A treble waveguide is screwed to the front of a loudspeaker's baffle. Air pumped by the woofers must not hiss out between the two, and the joint must not buzz.

Datum: middle of the baffle opening.

- Opening: 94 x 234 mm, corner radius 8 mm.
- The waveguide's flange is 106 mm wide at mid-height and 250 mm high overall. At top and bottom it widens to ears, 178 mm across and about 36 mm high.
- Screws at ±76 mm across and ±108 mm up, each in a hard spacer 8 mm in diameter.
- The gap is 2.4 mm at the middle and, because the moulded flange has draft, grows to 3.2 mm at the ears' tips.
- Plywood on one side, ABS on the other; the screws pull only lightly.
- 1,200 a year.

The gap varies by 0.8 mm and the screws are light, so the seal must be soft and forgiving. Closed-cell foam does this, and air cannot pass through it.

It is 4 mm thick. At the middle it is squeezed to 2.4 mm, by 40%; at the ears' tips to 3.2 mm, still by 20%. A 3 mm sheet would hang loose at the ears.

The outline follows the flange, ears included, so the foam supports the flange everywhere and does not show beyond it. The inside matches the baffle opening, which leaves bands 6 mm wide at the sides and about 8 mm at top and bottom.

Four 8 mm holes go round the spacers. The spacers, not the foam, then stop the screws, and the squeeze is the same in every cabinet. They also locate the gasket during fitting.

With one thickness and a flat outline, it is cut from sheet in one stroke of a steel-rule die.

The part in FreeCAD (millimetres):

```python
"""Waveguide gasket."""

from math import radians, tan

import FreeCAD as App
import Part
from FreeCAD import Vector

CORNER = 8  # of the baffle opening
GUIDE_DRAFT = 1
GUIDE_FLANGE = (106, 250)
GUIDE_EAR = (178, 36)
GUIDE_OPENING = (94, 234)
GUIDE_SCREWS = [(x, z) for x in (-76, 76) for z in (-108, 108)]
GASKET = 4
SPACER_D = 8


def slope(angle):
    return tan(radians(angle))


def mirrored(upper):
    """An outline from its upper half."""
    return [(x, -z) for x, z in reversed(upper) if z] + upper


def guide_outline():
    """Half the front flange, with its two ears; they stand clear of the woofers."""
    (w, h), (ear_w, ear_h) = GUIDE_FLANGE, GUIDE_EAR
    lean = slope(GUIDE_DRAFT) * ear_w / 2
    return mirrored([(w / 2, h / 2 - ear_h - 10), (ear_w / 2, h / 2 - ear_h + 10), (ear_w / 2, h / 2 - lean), (0, h / 2)])


half = guide_outline()
outline = half + [(-x, z) for x, z in reversed(half) if x]

open_w, open_h = GUIDE_OPENING
window = Part.makeBox(open_w, open_h, GASKET, Vector(-open_w / 2, -open_h / 2, 0))
upright = [e for e in window.Edges if abs(e.tangentAt(e.FirstParameter).z) > 0.9]
window = window.makeFillet(CORNER, upright)

screws = [Part.makeCylinder(SPACER_D / 2, GASKET, Vector(x, z, 0)) for x, z in GUIDE_SCREWS]

points = [Vector(x, z, 0) for x, z in outline]
plate = Part.Face(Part.makePolygon(points + points[:1])).extrude(Vector(0, 0, GASKET))

result = plate.cut([window] + screws)
Part.show(result)
```
